Between a press loader's carriage plate and its rising column we need a carrier for the lift guides. Zero is its middle. The carriage plate behind is 216 mm wide, with M8 threads at x = ±96, z = 0 and ±85, and 8 mm dowels at x = ±96, z = −42. In front stand four guide blocks, 44 mm wide and 77.5 long, centred at x = ±44, z = ±80, with M5 threads at ±16 across and ±18 along. Between them sits the lift nut's bracket: M6 threads at x = ±22, z = ±12, and 6 mm dowels at x = ±22. The column is 120 mm wide. A sensor distributor, 30 × 65 mm, is screwed on at x = 85, z = 92.5 by two M4, 53 mm apart. A switch holder is screwed to the right edge at z = 40 and −110. The lift's buffers push the bracket with 7 kN, up or down. Make 300 a year.

Guide blocks, bracket and carriage plate are bolted through this piece from one side or the other, so the order of assembly shapes it. The block and bracket screws go in from the back on the bench, and their heads are sunk so that the back lies flat on the carriage. The six M8 go in from the front afterwards. They stand 36 mm outside the column's flanks, where a key reaches them. Their heads are sunk too, since the distributor later covers the upper right one.

A 15 mm 6061-T6 plate has room for these counterbores: 6 mm stays under the M8 heads, 9 under the M5. It is 216 mm wide like the carriage and 250 high, 6 mm past the blocks at each end. It is milled on both faces, with all dowel places cut from one zero.

The 7 kN goes through the bracket's two dowels, 3.5 kN or 124 MPa each. In each pair one dowel has a round hole and the other a slot that points at it, so both enter without fitting. The right edge has two M5 threads.

CAD program (build123d, mm):

```python
"""Saddle. Its middle lies on x = 0 and z = 0, its back on y = 0; the front looks toward -Y."""

from build123d import *

def row(pitch, count):
    return [(k - (count - 1) / 2) * pitch for k in range(count)]


def grid(u, v, about=(0, 0)):
    return [(about[0] + a, about[1] + b) for a in (-u, u) for b in (-v, v)]


def moved(spots, u=0, v=0):
    return [(a + u, b + v) for a, b in spots]


def both(half):
    return -half, half


PITCH = {3: 0.5, 4: 0.7, 5: 0.8, 6: 1, 8: 1.25, 16: 2}
CLEARANCE = {3: 3.4, 4: 4.5, 5: 5.5, 6: 6.6, 8: 9, 16: 18}
COUNTERBORE = {5: (9.5, 6), 6: (11, 7), 8: (14, 9)}  # diameter, depth
LEAD_IN = 0.5  # chamfer at every seat, pilot and dowel hole
SLIP = 0.04  # play of a dowel between its slot's flanks, added to the slot's width
DOWEL = 6
DOWEL_FLOAT = 3  # where two dowels stand far apart, one of them enters a slot that is so much longer than wide
RAIL_20 = dict(length=660, w=20, h=17.5, waist=14.6, pitch=60, holes=11, hole=6, head=9.5, sink=8.5, top=30, gap=4.6,
               block_w=44, block_l=77.5, steel_l=50.5, along=18, across=16, thread=5, deep=6, nipple=23.5)
HUB_BOX_SCREWS = (-26.5, 26.5)
CARRIAGE_W = 216
SADDLE_T, SADDLE_H = 15, 250
SADDLE_BOLTS = [(x, z) for x in (-96, 96) for z in row(85, 3)]
SADDLE_DOWELS, SADDLE_DOWEL = [(x, -42) for x in both(96)], 8  # the saddle has a slot for the first and a hole for the second
LIFT_RAIL_X = 44
LIFT_BLOCKS = grid(LIFT_RAIL_X, 80)
LIFT_BLOCK_SCREWS = [spot for block in LIFT_BLOCKS for spot in grid(RAIL_20["across"], RAIL_20["along"], block)]
LIFT_BRACKET_BOLTS, LIFT_BRACKET_DOWELS = grid(22, 12), [(-22, 0), (22, 0)]
SADDLE_HUB_BOX = (85, 92.5)
SENSOR_RAIL_SCREWS = (-110, 40)
SADDLE_HUB_BOX_SCREWS = moved([(0, z) for z in HUB_BOX_SCREWS], *SADDLE_HUB_BOX)
WAY = {"+X": (1, 0, 0), "-X": (-1, 0, 0), "+Y": (0, 1, 0), "-Y": (0, -1, 0), "+Z": (0, 0, 1), "-Z": (0, 0, -1)}
HIGH = (Align.CENTER, Align.CENTER, Align.MAX)
CUT = Mode.SUBTRACT


def frame(origin, z_way, x_way=None):
    """A place whose z (and x) point the named ways."""
    return Location(Plane(origin, x_dir=WAY[x_way or ("+Y" if z_way[1] == "X" else "+X")], z_dir=WAY[z_way]))


def on(side, level, spots=((0, 0),), origin=(0, 0, 0)):
    """Places on the face that looks toward side; a spot holds the other two coordinates, in the order x, y, z."""
    n = "XYZ".index(side[1])
    return [frame(Vector(origin) + Vector(*spot[:n], level, *spot[n:]), side) for spot in spots]


def block(xs, ys, zs, mode=Mode.ADD):
    with Locations((min(xs), min(ys), min(zs))):
        Box(*(max(span) - min(span) for span in (xs, ys, zs)), align=Align.MIN, mode=mode)


def drill(places, d, depth):
    with Locations(*places):
        Cylinder(d / 2, depth, align=HIGH, mode=CUT)


def clear(places, size, depth):
    drill(places, CLEARANCE[size], depth)


def tap(places, size, depth, blind=False):
    """A blind thread's core hole runs three pitches deeper."""
    drill(places, size, depth)
    if blind:
        drill(places, size - PITCH[size], depth + 3 * PITCH[size])


def counterbore(places, size, depth):
    clear(places, size, depth)
    drill(places, *COUNTERBORE[size])


def countersink(places, d, mouth):
    with Locations(*places):
        Cone(d / 2, mouth / 2, (mouth - d) / 2, align=HIGH, mode=CUT)


def seat(places, d, depth):
    """A reamed or bored hole, H7, with its lead-in."""
    drill(places, d, depth)
    countersink(places, d, d + 2 * LEAD_IN)


def slot(places, length, width, depth, turn=0):
    with BuildSketch(*[Plane(place) for place in places]) as opening:
        SlotOverall(length, width, rotation=turn)
    extrude(opening.sketch, amount=-depth, mode=CUT)


def dowel_slot(places, d, depth):
    """It points along its place's x at the pair's other dowel: its flanks keep the piece from turning, and the dowels' distance is free."""
    width = d + SLIP
    slot(places, width + DOWEL_FLOAT, width, depth)
    with BuildSketch(*[Plane(place) for place in places]) as mouth:
        SlotOverall(width + DOWEL_FLOAT + 2 * LEAD_IN, width + 2 * LEAD_IN)
    extrude(mouth.sketch, amount=-LEAD_IN, taper=45, mode=CUT)


with BuildPart() as saddle:
    block(both(CARRIAGE_W / 2), (-SADDLE_T, 0), both(SADDLE_H / 2))
    fillet(saddle.edges().filter_by(Axis.Y), 5)
    counterbore(on("+Y", 0, LIFT_BLOCK_SCREWS), 5, SADDLE_T)
    counterbore(on("+Y", 0, LIFT_BRACKET_BOLTS), 6, SADDLE_T)
    dowel_slot(on("+Y", 0, SADDLE_DOWELS[:1]), SADDLE_DOWEL, SADDLE_T)
    seat(on("+Y", 0, SADDLE_DOWELS[1:]), SADDLE_DOWEL, SADDLE_T)
    counterbore(on("-Y", -SADDLE_T, SADDLE_BOLTS), 8, SADDLE_T)
    dowel_slot(on("-Y", -SADDLE_T, LIFT_BRACKET_DOWELS[:1]), DOWEL, SADDLE_T)
    seat(on("-Y", -SADDLE_T, LIFT_BRACKET_DOWELS[1:]), DOWEL, SADDLE_T)
    tap(on("-Y", -SADDLE_T, SADDLE_HUB_BOX_SCREWS), 4, SADDLE_T)
    tap(on("+X", CARRIAGE_W / 2, [(-SADDLE_T / 2, z) for z in SENSOR_RAIL_SCREWS]), 5, 10, blind=True)

result = saddle.part
```
